- Shows a band saw's electrical and serial data beside its main switch.
- Sits on the left side of the electrical cabinet, a flat painted steel sheet 1.5 mm thick.
- Datum: the cabinet's rear edge, and the floor. The free flat area reaches 160 mm forward, and up to 656 mm high, where the main switch begins.
- Room for five lines of text with letters 3 mm high, at 6 mm spacing.
- Wiring lies behind the sheet, and the cabinet must stay closed to coolant mist.
- Must stay readable for the machine's life, under oily hands and wiping.
- No load.
- 200 a year.

Five lines at 6 mm take 30 mm, so a plate 36 mm high leaves a 3 mm border above and below. It is 64 mm long and fits easily on the free area under the switch.

The plate is glued on. Screws or rivets would need holes through the cabinet wall, with wiring behind them and coolant mist in front. So the plate has no holes.

It is aluminium 5052, 0.5 mm thick, which lies flat on the sheet and leaves hardly any edge to catch a cloth. The corners are rounded 3 mm so that they neither scratch nor lift. The blank is laser-cut, which needs no tool at 200 a year, and anodised against oil and wiping. Ink on top of the anodising would wear off and leave the plate blank. So the five lines, 3 mm high, are laser-marked in black into the clear anodised layer before the plate is glued on. The laser also gives each plate its own serial number without a tool. The marks leave the surface flat, so the model shows a plain plate.

The model, in build123d:

```python
"""Data plate.

Origin: the middle of its glued face, 65 mm forward of the cabinet's rear edge and 552 mm above the floor.
X points forward, Y up, and Z out of the cabinet.
"""

from build123d import *

RIGHT = (1, 0, 0)
BACK = (0, 1, 0)
UP = (0, 0, 1)
LABEL_T = 0.5
DATA_PLATE = (64, 36)


def both(half, middle=0):
    return middle - half, middle + half


def outline(points, plane=Plane.XY):
    """A closed sketch through (u, v) or (u, v, corner radius)."""
    with BuildSketch(plane) as sketch:
        Polygon(*[p[:2] for p in points], align=None)
        for u, v, radius in (p for p in points if len(p) == 3):
            fillet(sketch.vertices().sort_by_distance((u, v, 0))[0], radius)
    return sketch.sketch


def prism(points, axis, span, mode=Mode.ADD):
    """Extrudes an outline along X (y, z), Y (x, z) or Z (x, y)."""
    plane, way = {"X": (Plane.YZ, RIGHT), "Y": (Plane.XZ, BACK), "Z": (Plane.XY, UP)}[axis]
    start = min(span)
    extrude(outline(points, plane.offset(-start if axis == "Y" else start)), max(span) - start, dir=way, mode=mode)


def oblong(us, vs, radius=0):
    return [(u, v, radius) if radius else (u, v) for u, v in ((us[0], vs[0]), (us[1], vs[0]), (us[1], vs[1]), (us[0], vs[1]))]


def label(width, height):
    with BuildPart() as piece:
        prism(oblong(both(width / 2), both(height / 2), 3), "Z", (0, LABEL_T))
    return piece.part


result = label(*DATA_PLATE)  # its five lines are laser-marked into the anodised layer, and have no depth
```
